Design the block that anchors a toy's removable footrest under its shelf. Heights count down from the shelf's underside, at the middle of the toy.

The footrest is a 25.4 mm dowel running across the toy, with its axis 38 mm down. An M6 screw comes up through its middle, and its point ends 4 mm below the shelf. It is undone whenever the toy is converted, so it needs a steel thread: a tee nut with a 7.5 x 8 mm barrel and a 19 x 1.5 mm flange. The shelf must lie flat on it.

The toy's sides are 170 mm apart and 9 mm thick. One 6 x 50 mm wood screw comes through each, 12.5 mm down. A foot on the dowel's end can pull the nut down with 690 N and press up near one side with 440 N. Sideways pull: 90 N. Indoor use, 400 a year.

The dowel's top lies 25.3 mm below the shelf, so a 25 mm deep strip fills the space and leaves 0.3 mm for the screw to draw up. The batten is beech, 30 x 25 mm in section and 170 mm long, sawn from planed strip, drilled and oiled. It lies right along the dowel, so an upward load goes straight into the shelf.

The tee nut goes in from above, and the screw pulls its flange into the wood. The flange sits in a recess 20 mm across and 3 mm deep, so the shelf lies flat and shuts the nut in.

The downward pull goes into the toy's sides through the two side screws, up to 345 N across each. They enter end grain, which holds less well than side grain. They get 41 mm of thread in a 4.5 mm pilot, 46 mm deep, at mid-height.

The part in FreeCAD (millimetres):

```python
"""Batten. Here z counts up from its underside; the shelf's underside is at z = 25."""

import FreeCAD as App
import Part
from FreeCAD import Vector

PLY = 9  # the toy's sides
EASE = 1  # rounds the batten's long edges
BATTEN_W, BATTEN_H = 30, 25  # under the shelf; the lock screw pins the footrest and draws it up against this
NUT_RECESS_D, NUT_RECESS_DEPTH = 20, 3  # shuts the batten's tee nut in under the shelf
BODY_W = 170
GROOVE_DEPTH = 3
WOOD_SCREW_L = 50
PILOT_D = 4.5
PILOT_PAST = 2
NUT_BARREL_D = 7.5
SIDE_PILOT = WOOD_SCREW_L - PLY + GROOVE_DEPTH + PILOT_PAST

batten = Part.makeBox(BATTEN_W, BODY_W, BATTEN_H, Vector(-BATTEN_W / 2, -BODY_W / 2, 0))
long_edges = [e for e in batten.Edges if abs(e.tangentAt(e.FirstParameter).y) > 0.99]
batten = batten.makeFillet(EASE, long_edges)

barrel = Part.makeCylinder(NUT_BARREL_D / 2, BATTEN_H + 2, Vector(0, 0, -1))
recess = Part.makeCylinder(NUT_RECESS_D / 2, NUT_RECESS_DEPTH + 1, Vector(0, 0, BATTEN_H - NUT_RECESS_DEPTH))
batten = batten.cut(barrel.fuse(recess))

for end in (-1, 1):
    pilot = Part.makeCylinder(
        PILOT_D / 2, SIDE_PILOT, Vector(0, end * BODY_W / 2, BATTEN_H / 2), Vector(0, -end, 0)
    )
    batten = batten.cut(pilot)

result = batten
Part.show(result)
```
